- Job: carry torque from a centre differential to an axle's bevel pinion in a small four-wheel-drive robot.
- Each end works in a hardened cup: bore 11.2 mm, outside 15 mm, with a slot 2.6 mm wide right across.
- Datum: joint centre of the differential's cup, z toward the axle. The other joint centre is at z = 92.
- Cup floors at z = −6.5 and z = 98; mouths at z = 5 and z = 87. The slots reach 4 mm and 3.5 mm behind their joint centres.
- The cups sit in separately screwed units, so small errors of line and distance must be taken up.
- Torque 1.1 N m at peak, both ways; about 700 rpm.
- Greased joints, some dust.
- 40 a year.

Two cups that are never quite in line call for a shaft that can tilt and slide at both ends. Each end is therefore an 11 mm ball, with 0.2 mm of play in its bore, and a hardened 2.5 mm cross pin that slides in the cup's slot.

The shaft is turned from 42CrMo4 bar, tempered to about 30 HRC, against a tailstock because it is slender. Between the balls it is 5 mm thick: at 1.1 N m the shear is 16 x 1100/(π x 5³) = 45 MPa, low for this steel. The thin neck also clears the cups' mouths when the shaft tilts. Fillets of 2 mm lead into the balls.

Both balls are faced 5 mm beyond their centres. That leaves 1.5 mm to one cup's floor and 1 mm to the other, so cups set up to 2 mm too close don't load the bearings. The pin holes are reamed to 2.5 H7, which is 2.500 to 2.510 mm, and the pins are set in them free of grease, with retaining compound. A press fit in holes 0.02 mm undersize would be too tight for a hardened pin in steel: even with a pin of exactly 2.5 mm the pressure would be about 210 000 x 0.02/(2 x 2.5) = 840 MPa, nearly twice what the hole's wall bears before it yields, and the pin could seize or break on its way in. In the reamed holes a 2.5 m6 pin, which measures 2.502 to 2.508 mm, is at most 0.008 mm larger than its hole: 210 000 x 0.008/(2 x 2.5) = 336 MPa, which the wall bears. Where the pin is smaller, by 0.008 mm at most, the compound holds it.

The model, in build123d:

```python
"""Centre shaft."""

from build123d import *

WHEELBASE = 360
AXLE_X = WHEELBASE / 2
LOW = (Align.CENTER, Align.CENTER, Align.MIN)


def block(x0, x1, y0, y1, z0, z1):
    """A box between the given faces."""
    return Solid.make_box(abs(x1 - x0), abs(y1 - y0), abs(z1 - z0), Plane((min(x0, x1), min(y0, y1), min(z0, z1))))


def rod(d, start, end):
    """A cylinder between two points."""
    way = Vector(end) - Vector(start)
    return Solid.make_cylinder(d / 2, way.length, Plane(start, z_dir=way))


BALL_D = 11
JOINT_PIN = 2.5  # its holes are reamed to H7, and the m6 pins set with retaining compound
NECK_D = 5
NECK_R = 2
INNER_JOINT = 30
DRIVE_JOINT = 58
CENTRE_SHAFT_L = AXLE_X - DRIVE_JOINT - INNER_JOINT
BALL_TIP = 5  # from a ball's centre to the faced end of the shaft


def add_dog_bone(length):
    """A shaft with a ball at z = 0 and one at z = length."""
    Cylinder(NECK_D / 2, length, align=LOW)
    with Locations((0, 0, 0), (0, 0, length)):
        Sphere(BALL_D / 2)
    fillet(edges().filter_by(GeomType.CIRCLE).filter_by(lambda e: abs(e.radius - NECK_D / 2) < 0.01), NECK_R)
    add(block(-BALL_D, BALL_D, -BALL_D, BALL_D, -BALL_TIP, length + BALL_TIP), mode=Mode.INTERSECT)


with BuildPart() as shaft:
    add_dog_bone(CENTRE_SHAFT_L)
    add([rod(JOINT_PIN, (0, -BALL_D, z), (0, BALL_D, z)) for z in (0, CENTRE_SHAFT_L)], mode=Mode.SUBTRACT)

result = shaft.part
```
